- Covers the open side of a pivot eye on a robot's levelling rod and presses the outer bearing's outer ring home, which preloads a pair of tapered bearings.
- Datum: the eye's outer face. The eye is 90.5 mm across at this face, with a 55 mm bore. The bearing lies 12 mm down.
- A shim ring, 45 × 55 mm, lies on the bearing. Fitters pick 0.1 to 1 mm; 0.5 is usual.
- The pin's end rises to 3 mm below the datum, with a 38 mm locknut round it.
- The eye has four M5 threads on a 72 mm circle.
- Fresh grease goes in here, from a hand gun.
- Carton dust outside.
- 1,600 a year.

One turned piece can be both lid and clamp. The lid is 5 mm thick and 88 mm across, 1.3 mm inside the eye's edge all round, and is held by four M5 screws.

A ring on its underside reaches 11.5 mm into the eye: the 12 mm to the bearing less the usual 0.5 mm shim. It presses the outer ring through the shim, so preload is set by changing the shim and not the cap. At 54.9 mm outside it also centres the cap in the bore. Its 47 mm inside leaves 4.5 mm round the locknut, and the lid's flat underside clears the pin by 3 mm.

An M6 thread in the middle takes a flush grease nipple, right over the bearings.

C45 is turned from a slug, underside first, then drilled and painted on its top and rim only: a coat of 0.06 mm would more than fill the ring's play of 0.05 mm a side.

CAD program (build123d, mm):

```python
"""Rod cap."""

import math
from collections import namedtuple
from functools import cache
from build123d import *

Pivot = namedtuple("Pivot", "bearing seal nut eye head width screws")
LINK_PIVOT = Pivot((40, 68, 19), (48, 62), (35, 52, 8), 62, 26, 60, (48, 6, 6))
ROD_PIVOT = Pivot((30, 55, 17), (36, 47), (25, 38, 7), 46, 20, 56, (36, 5, 4))
EYE_FLOOR = 10
CAP = 5
SHIM = 0.5  # a pack of 0.1 to 1, picked at assembly to preload the tapered bearings in each eye
X, Y, Z = Vector(1, 0, 0), Vector(0, 1, 0), Vector(0, 0, 1)
Thread = namedtuple("Thread", "pitch drill clear sink head key")
METRIC = {4: Thread(0.7, 3.3, 4.5, 8, 7, 3), 5: Thread(0.8, 4.2, 5.5, 10, 8.5, 4), 6: Thread(1, 5, 6.6, 11, 10, 5), 8: Thread(1.25, 6.8, 9, 15, 13, 6),
          10: Thread(1.5, 8.5, 11, 18, 16, 8), 12: Thread(1.75, 10.2, 13.5, 20, 18, 10), 16: Thread(2, 14, 17.5, 26, 24, 14), 20: Thread(2.5, 17.5, 22, 36, 30, 17)}


def polar(radius, angle, centre=(0, 0)):
    return centre[0] + radius * math.cos(math.radians(angle)), centre[1] + radius * math.sin(math.radians(angle))


def ring(radius, angles, centre=(0, 0)):
    return [polar(radius, angle, centre) for angle in angles]


def evenly(count):
    return [(k + 0.5) * 360 / count for k in range(count)]


def at_z(points, z):
    return [Vector(x, y, z) for x, y in points]


def axis_at(point, way):
    """A place whose z points along way."""
    return Plane(point, x_dir=X if abs(Vector(way).X) < 1e-6 else Y, z_dir=way).location


def turned(*profile):
    """A profile of (radius, z) points, revolved about z."""
    with BuildPart() as body:
        with BuildSketch(Plane.XZ):
            Polygon(*profile, align=None)
        revolve(axis=Axis.Z)
    return body.part


Cut = namedtuple("Cut", "kind at way d depth")
LEAD_IN = 0.5


def holes(kind, points, way, d, depth):
    return [Cut(kind, Vector(point), Vector(way), d, depth) for point in points]


def screw_holes(points, way, thread, depth, sink=0):
    return holes("drill", points, way, METRIC[thread].clear, depth) + holes("sink", points if sink else [], way, METRIC[thread].sink, sink)


def drilled_depth(cut):
    """How far the drill's full diameter goes."""
    return cut.depth + (3 * METRIC[cut.d].pitch if cut.kind in ("tap", "through") else 0)


@cache
def cutter(kind, d, depth):
    r, above = d / 2, 3
    if kind == "seat":
        return turned((0, 0), (r + LEAD_IN, 0), (r, LEAD_IN), (r, depth), (0, depth))
    if kind == "sink":
        return turned((0, -above), (r, -above), (r, depth), (0, depth))
    core = METRIC[d].drill / 2 if kind in ("tap", "through") else r
    deep = drilled_depth(Cut(kind, None, None, d, depth))
    pilot = [(core, depth), (core, deep)] if deep > depth else []
    return turned((0, -above), (r, -above), (r, depth), *pilot, (0, deep + 0.6 * core))


def machined(cuts):
    """What the tools take out."""
    return [axis_at(cut.at, cut.way) * cutter(cut.kind, cut.d, cut.depth) for cut in cuts]


Cap = namedtuple("Cap", "radius screws spigot")
LINK_CAP, ROD_CAP = (Cap(pivot.eye - 2, pivot.screws, (pivot.seal[1], pivot.bearing[1], pivot.width - EYE_FLOOR - 2 * pivot.bearing[2] - SHIM)) for pivot in (LINK_PIVOT, ROD_PIVOT))


def cap_cuts(cap):
    """A cap over bearings has a grease nipple in its middle"""
    radius, thread, count = cap.screws
    return screw_holes(at_z(ring(radius, evenly(count)), CAP), -Z, thread, CAP + 1) + holes("through", [Z * CAP] if cap.spigot else [], -Z, 6, CAP + 2)


def cap_body(cap):
    bore, seat, length = cap.spigot or (0, 0, 0)
    under = [(bore / 2, 0), (bore / 2, -length), (seat / 2 - 0.55, -length), (seat / 2 - 0.05, 0.5 - length), (seat / 2 - 0.05, 0)] if cap.spigot else []
    return turned((0, 0), *under, (cap.radius, 0), (cap.radius, CAP - 1), (cap.radius - 1, CAP), (0, CAP))


cap = ROD_CAP

with BuildPart() as body:
    add(cap_body(cap))
    add(machined(cap_cuts(cap)), mode=Mode.SUBTRACT)

result = body.part
```
